- Passes power from a toy's motor pinion to its main gear, slowing it 3:1 and then 4:1.
- Datum: the floor of its gearbox compartment; the ceiling is at 7.4 mm.
- It runs on a fixed 2 mm steel pin.
- Motor pinion: acetal, 8 teeth, shift +0.4, 8.0 mm away, teeth at 2.8 to 6.8 mm height.
- Main gear: acetal, 40 teeth, shift -0.4, 12.5 mm away on the opposite side, teeth at 0.4 to 2.9 mm.
- All teeth are module 0.5, 20 degrees.
- 2,000 rpm, 2.4 mN m, greased, indoors; 100,000 a year.

Both neighbours are acetal, and acetal running on acetal tends to wear and squeak. This gear is therefore nylon, moulded in one piece so that its two sets of teeth cannot slip on each other.

The ratios fix 24 teeth for the motor pinion and 10 for the main gear. The small set is shifted by +0.4 and the large one by -0.4, to suit their partners. The 10-tooth part is 3.2 mm wide and spans the main gear's teeth. The 24-tooth wheel is 2.4 mm wide and stays inside the motor pinion's length.

A 4.2 mm hub brings the total to 7.0 mm and leaves 0.4 mm of end play under the ceiling. The bore is 2.1 mm, which leaves 0.1 mm on the pin for grease and for the spread of moulding. Nylon swells a little in damp air, but in a gear that is free all round this widens the bore and does not close it. The higher tooth load is 2.4 / 2.5, about 1 N. The wheel forms in one mould half, pinion and bore in the other.

The model, in CadQuery:

```python
"""Idler."""

import math
import cadquery as cq

PIN_DRAFT = 0.6
MODULE, SHIFT, BACKLASH = 0.5, 0.4, 0.06
IDLER_T = 24
PINION_T = 10
RUN_FIT = 2.1


def sin(degrees):
    return math.sin(math.radians(degrees))


def cos(degrees):
    return math.cos(math.radians(degrees))


def tan(degrees):
    return math.tan(math.radians(degrees))


def turned(points):
    """A half section of (radius, height) revolved about z."""
    return cq.Workplane("XZ").polyline(points).close().revolve(360, (0, 0), (0, 1))


def involute(degrees):
    return tan(degrees) - math.radians(degrees)


def gear_sizes(teeth):
    """Pitch, base, root and tip radius. Pinions are shifted out, and their wheels in."""
    r = MODULE * teeth / 2
    shift = SHIFT if teeth <= PINION_T else -SHIFT
    return r, r * cos(20), r + MODULE * (shift - 1.25), r + MODULE * (1.1 if shift > 0 else 1 + shift)


def half_tooth(teeth, radius):
    """Half the angle that a tooth takes up at that radius, in degrees."""
    r, base_r, _, _ = gear_sizes(teeth)
    thick = MODULE * (math.pi / 2 + 2 * tan(20) * (SHIFT if teeth <= PINION_T else -SHIFT)) - BACKLASH
    return math.degrees(thick / (2 * r) + involute(20) - involute(math.degrees(math.acos(min(base_r / radius, 1)))))


def spur(teeth, z0, z1, phase=0):
    """Involute teeth; with phase 0 one points along x."""
    _, start, root, tip = gear_sizes(teeth)

    def spot(radius, angle):
        return radius * cos(angle), radius * sin(angle)

    profile = cq.Workplane("XY", origin=(0, 0, z0))
    for k in range(teeth):
        middle = 360 * (k + phase) / teeth
        rise, fall = [
            [spot(r, middle + way * half_tooth(teeth, r)) for r in (start, (start + tip) / 2, tip)]
            for way in (-1, 1)
        ]
        feet = [spot(root, middle + way * half_tooth(teeth, start)) for way in (-1, 1)]
        profile = profile.lineTo(*feet[0]) if k else profile.moveTo(*feet[0])
        profile = (
            profile.lineTo(*rise[0])
            .threePointArc(rise[1], rise[2])
            .lineTo(*fall[2])
            .threePointArc(fall[1], fall[0])
            .lineTo(*feet[1])
        )
    return profile.close().extrude(z1 - z0)


def bore(d, z0, z1):
    """A plain bore with a lead-in at its start."""
    return turned([(0, z0), (d / 2 + 0.3, z0), (d / 2, z0 + 0.3), (d / 2, z1), (0, z1)])


def hub(d, z0, z1):
    """A boss: d across at z0, narrowing toward z1 by the draft angle."""
    return turned([(0, z0), (d / 2, z0), (d / 2 - (z1 - z0) * tan(PIN_DRAFT), z1), (0, z1)])


result = (
    spur(PINION_T, 0, 3.2, 0.5)
    .union(spur(IDLER_T, 3.2, 5.6))
    .union(hub(4.2, 5.6, 7))
    .cut(bore(RUN_FIT, 0, 7))
)
```
